Two folding propeller blades have to be carried on a drone's hub, which turns at up to 9,600 rpm with 0.38 N m. The yoke sits on the hub's 8 mm stud, against a 16 mm flange; the stud is 16 mm long and also takes a nut 6.8 mm high. Each blade has a root of nominally 8 mm, in fact 7.94 mm wide, on a 3 mm pin. The pins lie square to the shaft, 21 mm either side of it. A blade weighs 7 g, with its centre of mass 48 mm beyond its pin. It folds back by 69°, and when open its flat heel, 4 mm wide and 5.45 mm inboard of the pin, needs a stop. The part works in open air and wet grass, and 200 a year are required.

Centrifugal force sizes this part: 0.007 kg × (1,005 rad/s)² × 0.069 m is about 490 N a blade. I mill it from 7075-T6 flat bar, 7 mm thick, which leaves enough stud for the nut.

The bar is 14 mm wide and 49 mm long. An 8 mm slot in each end leaves two ears of 3 mm. Beside the 3.1 mm pin hole they keep 2 × 3 × 3.9 = 23 mm², so the stress is about 21 MPa. That is low enough for many starts. Bare 7075 pits in wet grass, soonest where the carbon blades touch it, so I have the milled part anodised, 10 µm thick, and sealed. That costs some fatigue strength, which a stress of 21 MPa can spare.

The slot ends 5.5 mm inboard of the pin. Its flat floor is the stop for the blade's heel, so no extra piece is needed. Its corners have a 1.8 mm radius, which a small cutter can reach. The centre bore is 8.03 mm, a close fit that keeps the blades centred. About half of the anodised layer grows outward, so bore and slots each close by 0.01 mm. That leaves 0.02 mm of play on the stud and 0.05 mm at each blade's root.

CAD program (CadQuery, mm):

```python
"""Yoke, drawn as milled; it is anodised afterwards."""

import cadquery as cq

HUB_STUD = 8
YOKE_T, YOKE_W, YOKE_GAP, PIN_R, FORK_DEPTH, FORK_R = 7, 14, 8, 21, 5.5, 1.8  # blade root 8 wide on a 3 mm pin

forks = (
    cq.Workplane("XY")
    .pushPoints([(0, PIN_R), (0, -PIN_R)])
    .rect(YOKE_GAP, 2 * FORK_DEPTH)
    .extrude(YOKE_T)
    .edges("|Z")
    .fillet(FORK_R)
)

pins = (
    cq.Workplane("YZ")
    .pushPoints([(side * PIN_R, YOKE_T / 2) for side in (1, -1)])
    .circle(1.55)
    .extrude(YOKE_W, both=True)
)

result = (
    cq.Workplane("XY")
    .rect(YOKE_W, 2 * PIN_R + YOKE_T)
    .extrude(YOKE_T)
    .edges("|Z")
    .fillet(0.8)
    .faces(">Z")
    .workplane(origin=(0, 0, 0))
    .hole(2 * (HUB_STUD / 2 + 0.015))
    .cut(forks)
    .cut(pins)
)
```
